Each roller of our toy car's mecanum wheels needs a hard centre that carries its soft tyre and spins freely. Measure from the roller's middle. The spindle is an acetal cross axle, 4.7 mm across its tips, which stands still. The lugs that hold it have their inner faces 24.75 mm to each side. The tyre comes in two soft halves, pressed on from either end and 48 mm long together; outside it measures 20 mm at the middle and 14 near the ends. The halves must not rub on the lugs or creep past the middle. At worst one roller takes 27 N from the floor. Dry floors, some dust, no grease. We need 1,080,000 a year.

A free-running sleeve between a fixed spindle and two pressed tyres is all this has to be, so I mould it in PA6, which runs dry on acetal. It is 49 mm long. That leaves 0.25 mm to each lug, and its ends stand 0.5 mm beyond the tyre, so the hard core meets the lugs and the rubber does not.

The bore is 4.9 mm in the middle, 0.2 over the spindle, and opens to 5.4 at the ends. The outside falls from 9 to 8.5 mm. Both tapers let the mould open from the middle, and the outer one also helps each tyre half to start. The wall stays between 1.5 and 2.1 mm.

A flange at the middle, 12 mm across and 0.9 thick, stops both halves. It stays well below the 20 mm tread, so it never touches the floor.

The model, in CadQuery:

```python
"""Roller core. The hard sleeve on which both halves sit."""

import math
import cadquery as cq

HOLE_D = 4.9
DRAFT = 0.6
SLOPE = math.tan(math.radians(DRAFT))

ROLLER_SEAM = 0.9
CORE_L, CORE_OD, CORE_FLANGE_D = 49, 9, 12

end, flange = CORE_L / 2, ROLLER_SEAM / 2
half = [(CORE_FLANGE_D / 2, flange), (CORE_OD / 2, flange), (CORE_OD / 2 - SLOPE * end, end), (HOLE_D / 2 + SLOPE * end, end)]

result = (
    cq.Workplane("XZ")
    .polyline([*half, (HOLE_D / 2, 0), *[(r, -z) for r, z in half[::-1]]])
    .close()
    .revolve(360, (0, 0), (0, 1))
)
```
